A 225 kVA transformer for indoor rooms stands on two of these, one under each end of its 736 mm deep floor pan, whose underside is 76 mm above the floor; one part serves both ends, and 800 are needed a year. Measured from the unit's centre along the foot, then outward, the pan bolts down at ±285 and 505 mm (M10) and the rubber mounts at ±150 and 475 mm (M12); 3/8 in floor anchors stand at ±320 and 483 mm and, at one end only, M8 earthing bolts at -232, 232 and 342 mm, 475 mm out. In a handling shock, core and coils put 600 × 9.81 × 2 / 4 = 2.9 kN on each mount, and the foot must stay between 440 and 530 mm out, so that cooling air enters between the pair, with every nut and anchor within reach from outside.

The foot has to hold the pan 76 mm up, take two mounts and leave the middle open for air. A channel does this with two bends: laser-cut from 5 mm S235, folded and powder-coated.

- **Open side outward.** The web stands 445 mm from the unit's centre, so the air openings at front and rear measure 2 × 890 × 76 mm = 0.135 m². Anchors and nuts are reached from outside, between the 80 mm flanges.
- **5 mm plate.** A mount's load acts 27.5 mm out from the middle of the web and bends the top flange. In 3 mm the bending stress would be (5/3)² = 2.8 times as high.
- **One part for both ends.** Both feet get the three 9 mm earthing holes, and one foot leaves them empty. The other carries fault current from the bolt at -232 mm to the two at 232 and 342 mm, and powder coat under their washers would insulate them. So before coating, a circle of 24 mm round each of these holes is masked on the underside of the top flange, and the 18 mm washers seat on bare steel with 3 mm to spare all round. Bare steel that still shows once the nuts are tight is painted over, as are the circles round the empty holes of the other foot.
- **Floor flange.** It has 11 mm anchor holes at ±320 mm, one more at 160 mm, and an open slot 24 mm deep at each end.

The part in FreeCAD (millimetres):

```python
"""Foot.

z = 0 is the floor and y = 0 the web's face toward the unit's centre, 445 from it; outward is -y.
At the earthing end the foot is turned round, so the bolts at x = -232, 232 and 342 are drawn at 232, -232 and -342.
"""

import FreeCAD as App
import Part
from FreeCAD import Vector

DEPTH = 736
PLATE = 5
FOOT_HEIGHT, FOOT_WIDTH, FOOT_WEB_Y = 76, 80, 445
ANCHOR_Y, ANCHOR_HOLE, ANCHOR_XS = 483, 11, (-320, 160, 320)  # for 3/8 in floor anchors
FOOT_SLOT_DEPTH = 24
PAN_BOLT_X, PAN_BOLT_Y = 285, 505
PAD_X = 150
PAD_Y = 475
EARTH_BOLT_XS = (232, 342)
CLEAR = {8: 9, 10: 11, 12: 13.5}
BOTH = (-1, 1)
STRAP_PAN_X = -EARTH_BOLT_XS[0]
FOOT_BOLTS = [(s * x, y, size) for s in BOTH for x, y, size in ((PAN_BOLT_X, PAN_BOLT_Y, 10), (PAD_X, PAD_Y, 12))]
EARTH_BOLTS = [(x, PAD_Y, 8) for x in (STRAP_PAN_X, *EARTH_BOLT_XS)]  # under the top flange, a circle of 24 round each is masked from the powder


def rounded_bar(inset, radius):
    """Bar as long as the foot, inset from its bottom, web and top, with the two edges at the web rounded."""
    bar = Part.makeBox(DEPTH, FOOT_WIDTH - inset, FOOT_HEIGHT - 2 * inset, Vector(-DEPTH / 2, -FOOT_WIDTH, inset))
    edges = [e for e in bar.Edges if abs(e.Length - DEPTH) < 1e-6 and e.CenterOfMass.y > -FOOT_WIDTH / 2]
    return bar.makeFillet(radius, edges)


def end_slot(side, y):
    """Slot in the bottom plate, open at one end of the foot."""
    r = ANCHOR_HOLE / 2
    inner = side * (DEPTH / 2 - FOOT_SLOT_DEPTH + r)
    outer = side * (DEPTH / 2 + r)
    a, b = Vector(outer, y - r, 0), Vector(inner, y - r, 0)
    c, d = Vector(inner, y + r, 0), Vector(outer, y + r, 0)
    outline = [
        Part.LineSegment(a, b),
        Part.Arc(b, Vector(inner - side * r, y, 0), c),
        Part.LineSegment(c, d),
        Part.LineSegment(d, a),
    ]
    wire = Part.Wire([g.toShape() for g in outline])
    return Part.Face(wire).extrude(Vector(0, 0, PLATE))


part = rounded_bar(0, 2 * PLATE).cut(rounded_bar(PLATE, PLATE))

anchor_y = FOOT_WEB_Y - ANCHOR_Y
holes = [Part.makeCylinder(ANCHOR_HOLE / 2, PLATE, Vector(x, anchor_y, 0)) for x in ANCHOR_XS]
holes += [end_slot(s, anchor_y) for s in BOTH]
for x, y, size in FOOT_BOLTS + EARTH_BOLTS:  # bolts of the pan, the mounts and the earthing
    holes.append(Part.makeCylinder(CLEAR[size] / 2, PLATE, Vector(-x, FOOT_WEB_Y - y, FOOT_HEIGHT - PLATE)))

result = part.cut(holes)
Part.show(result)
```
